On top of a mower's shell sits a satellite receiver under a round cap, and this piece carries the receiver and closes the cap from below. It stands in a round seat 132.6 mm across. Heights count from that seat, x forward from its centre. The receiver is a 60 mm disc of 70 g with screw holes 24 mm to each side and parts hanging 3 mm below it; its antenna begins 5 mm above the board's underside and must look out over any wall. The cap's three bosses land 2.2 mm up on a radius of 50 mm, at 60, 180 and 300°, and screws reach them from under the shell. The cap presses a 127 × 2 mm O-ring at 13.6 mm. A 3 mm lead drops through the shell at x 44. Sun, rain and hose water reach it. 30,000 yearly.

The piece must be clear to radio waves and fast to sunlight, so it is moulded in ASA. It is a shallow dish, 132 mm across and 12 mm high.

The wall is 3 mm thick, and its flat top is the O-ring's seat. From there to the cap 1.6 mm remain, which squeezes the 2 mm cord by a fifth. The wall leans out by 0.3 mm, for draft and for easy entry into the shell's seat.

The floor is 2.2 mm thick. The cap's bosses stand on it, so the screws clamp it between cap and shell, and it needs no fastening of its own. Three 3.4 mm holes let them through.

Two bosses lift the receiver to 10.2 mm. Its antenna then begins at 15.2 mm, above the wall, and the parts below the board stay clear of the floor. A 12 mm hole at x 44 passes the lead.

Left bare, that hole would stand 4.5 mm open all round the 3 mm lead. The space under the shell is not sealed, so a hose from below, or on a mower turned over for cleaning, would wet the receiver in spite of the O-ring. A push-in sealing grommet for a 12 mm hole, a 3 mm wall and a 3 mm cable therefore closes it. To suit it, the floor grows to 3 mm over a circle of 18 mm round the hole, which also seats the grommet's 16 mm flange. The grommet goes in from above, before the ring is set on the shell. Its 14.2 mm barb stands out 2.5 mm under the floor, so the shell's designer is asked to widen the shell's own hole below it from 12 to 16 mm, which clears the barb by 0.9 mm all round.

CAD program (CadQuery, mm):

```python
"""Antenna ring. Z counts from the lawn, so the shell's seat lies at z 237; x and y count from the ring's centre."""

import math
import cadquery as cq


def tan(a):
    return math.tan(math.radians(a))


def turned(profile, x=0, y=0):
    """A solid of revolution about Z through (x, y); the profile's corners are (r, z)."""
    return cq.Workplane("XZ").polyline(profile).close().revolve(360, (0, 0, 0), (0, 1, 0)).translate((x, y, 0))


def peg(x, y, d, z0, z1, draft=0.7):
    """A boss or a cored hole: d across at z0, narrowing toward z1."""
    return turned([(0, z0), (d / 2, z0), (d / 2 - abs(z1 - z0) * tan(draft), z1), (0, z1)], x, y)


WALL = 3
FILLET = WALL / 2  # in the inside corners of the mouldings
SMALL_BOSS, SMALL_PILOT, SMALL_CLEAR = 6, 2.3, 3.4  # for 2.9 thread-forming screws


def boss(x, y, tip, root, d):
    """A screw boss, d across at its tip."""
    return peg(x, y, d, tip, root, -0.6)


def pilot(x, y, mouth, end, d):
    """A cored pilot hole with a lead-in."""
    way = math.copysign(0.5, end - mouth)
    return turned([(0, mouth - way), (d / 2 + 0.6, mouth - way), (d / 2 + 0.05, mouth + way), (d / 2 + 0.05 - abs(end - mouth) * tan(0.5), end), (0, end)], x, y)


ANTENNA_Z, ANTENNA_R = 237, 66
ANTENNA_CABLE = (44, 0)
RING_TOP = 249
RECEIVER_SCREWS, RECEIVER_Z = [(0, -24), (0, 24)], 247.2

r = ANTENNA_R
floor_z = ANTENNA_Z + 2.2
lean = math.atan2(0.3, RING_TOP - floor_z)  # of the wall's inside
leg = FILLET * math.tan((math.pi / 2 - lean) / 2)  # from the inside corner to the fillet's ends
ring = (
    cq.Workplane("XZ")
    .moveTo(0, ANTENNA_Z)
    .lineTo(r - 0.3, ANTENNA_Z)
    .lineTo(r, RING_TOP)
    .lineTo(r - 3, RING_TOP)
    .lineTo(r - 3.3 + leg * math.sin(lean), floor_z + leg * math.cos(lean))
    .tangentArcPoint((r - 3.3 - leg, floor_z), relative=False)
    .lineTo(0, floor_z)
    .close()
    .revolve(360, (0, 0, 0), (0, 1, 0))
)

for x, y in RECEIVER_SCREWS:
    ring = ring.union(boss(x, y, RECEIVER_Z, ANTENNA_Z + 1, SMALL_BOSS))
ring = ring.union(peg(*ANTENNA_CABLE, 18, ANTENNA_Z + 1, ANTENNA_Z + WALL))  # the lead's grommet needs a 3 mm floor

for x, y in RECEIVER_SCREWS:
    ring = ring.cut(pilot(x, y, RECEIVER_Z, ANTENNA_Z + 1.4, SMALL_PILOT))

screws = cq.Workplane("XY", origin=(0, 0, 230)).polarArray(50, 60, 360, 3).circle(SMALL_CLEAR / 2).extrude(15)
cable = cq.Workplane("XY", origin=(0, 0, 230)).moveTo(*ANTENNA_CABLE).circle(12 / 2).extrude(15)
ring = ring.cut(screws).cut(cable)

result = ring
```
